Where a robot's neck, shoulder or upper arm turns, a bearing ahead of the actuator shall share the limb's tilting moment. This piece holds it.

Datum: the front face of the actuator's case, with distances counted ahead.
- The case is 57 mm across. It has six M3 threads on a 50 mm circle, and two 3 mm pin holes on that circle, midway between screws and opposite each other.
- The output disc is 8 mm thick, and its face is at 1 mm.
- A shaft with a 35 mm journal turns inside; its 38 mm shoulder begins at 15 mm.
- Bearing 6707 (35 x 44 x 5 mm) ends flush at 15 mm.
- The limb's plate lies at 15 mm. Its screws pass through to the case. Its pins do not: three short 3 mm pins are pressed 7 mm deep into this piece and stand out 3 mm, two into the plate and one, behind one of those, into the case.
- The tilting moment is 11 N m at most.
- Indoors; five a year.

Everything here is concentric, so it is turned from aluminium 6061-T6 bar in two chuckings and then drilled in a jig.

A lip 3 mm deep, bored 57.04 mm, centres it on the actuator's case. The outside is 62 mm, which leaves the lip 2.5 mm thick. At the other end a 44.04 mm seat takes the bearing, which is bonded in. The seat is 5.2 mm deep for a 5 mm bearing. That spare 0.2 mm lets the bearing settle where the shaft puts it, so it does not push endwise against the actuator's own.

The two supports lie about 15.5 mm apart, from the middle of the bearing to the middle of the output disc. Acting as a couple, they carry 11 / 0.0155 = 710 N each.

The screws pass the full 15 mm, so one set clamps plate, housing and case. Between their holes and the seat 1.3 mm of wall remains, the thinnest place.

The model, in build123d:

```python
"""Bearing housing."""

import math
from build123d import *

DRIVE_D = 57
FRONT_PCD = 50
DOWEL_D = 3
DOWEL_DRILL = 2.8
DOWEL_FIT = 0.02
HUB_BEARING = (35, 44, 5)
HOUSING_D, HOUSING_L, HOUSING_LIP, HUB_HOLE = 62, 15, 3, 41
CLEAR = {2: 2.4, 2.5: 2.9, 3: 3.4, 4: 4.5, 5: 5.5, 6: 6.6}
FIT = 0.04
FLOAT = 0.2


def sin(degrees):
    return math.sin(math.radians(degrees))


def cos(degrees):
    return math.cos(math.radians(degrees))


def pitch_circle(diameter, count, start=0, z=0):
    return [Pos(diameter / 2 * cos(start + 360 * k / count), diameter / 2 * sin(start + 360 * k / count), z) for k in range(count)]


def rod(d, z0, z1, x=0, y=0):
    return Solid.make_cylinder(d / 2, abs(z1 - z0), Plane((x, y, min(z0, z1))))


def outline(points):
    return Face(Wire.make_polygon([Vector(*p) for p in points]))


def turned(profile):
    """A solid of revolution about z, from its (radius, z) corners."""
    return Solid.revolve(outline([(r, 0, z) for r, z in profile]), 360, Axis.Z)


def drill(places, d, depth, start=0, head=0, within=Location()):
    """Drills under each place, from start to depth below it, ending in the drill's point; head countersinks. within: where the piece lies among the places."""
    mouth = [(head / 2, -start), (d / 2, -start - (head - d) / 2)] if head else [(d / 2, -start)]
    tool = turned([(0, -start), *mouth, (d / 2, -depth), (0, -depth - 0.3 * d)])
    with Locations(*[within.inverse() * p for p in places]):
        add(tool, mode=Mode.SUBTRACT)


FRONT_HOLES = pitch_circle(FRONT_PCD, 6, 30)
FRONT_DOWELS = pitch_circle(FRONT_PCD, 2)


def lifted(places, z):
    return [p * Pos(0, 0, z) for p in places]


def ream(places, depth, tight, blind=False, within=Location()):
    """Holes for dowels: tight where the dowel is pressed in, easy where it slides."""
    d = DOWEL_D - DOWEL_FIT if tight else DOWEL_D + DOWEL_FIT
    drill(places, DOWEL_DRILL if blind else d, depth + 1.5 * blind + 0.5, within=within)
    if blind:
        add([rod(d, -depth, 0).moved(within.inverse() * p) for p in places], mode=Mode.SUBTRACT)


def housing_profile():
    """Its lip pilots on the actuator's case; its bore seats the 6707 bearing, with room below so that it does not fight the actuator's own."""
    seat, width = (HUB_BEARING[1] + FIT) / 2, HUB_BEARING[2] + FLOAT
    case, outer, end = (DRIVE_D + FIT) / 2, HOUSING_D / 2, HOUSING_L
    return [(seat + 0.3, end), (seat, end - 0.3), (seat, end - width), (HUB_HOLE / 2, end - width), (HUB_HOLE / 2, 0), (case, 0), (case, 0.5 - HOUSING_LIP), (case + 0.5, -HOUSING_LIP),
            (outer - 0.5, -HOUSING_LIP), (outer, 0.5 - HOUSING_LIP), (outer, end - 0.5), (outer - 0.5, end)]


with BuildPart() as part:
    add(turned(housing_profile()))
    drill(lifted(FRONT_HOLES, HOUSING_L), CLEAR[3], HOUSING_L + 0.5)
    ream(lifted(FRONT_DOWELS, HOUSING_L), HOUSING_L, tight=True)

result = part.part
```
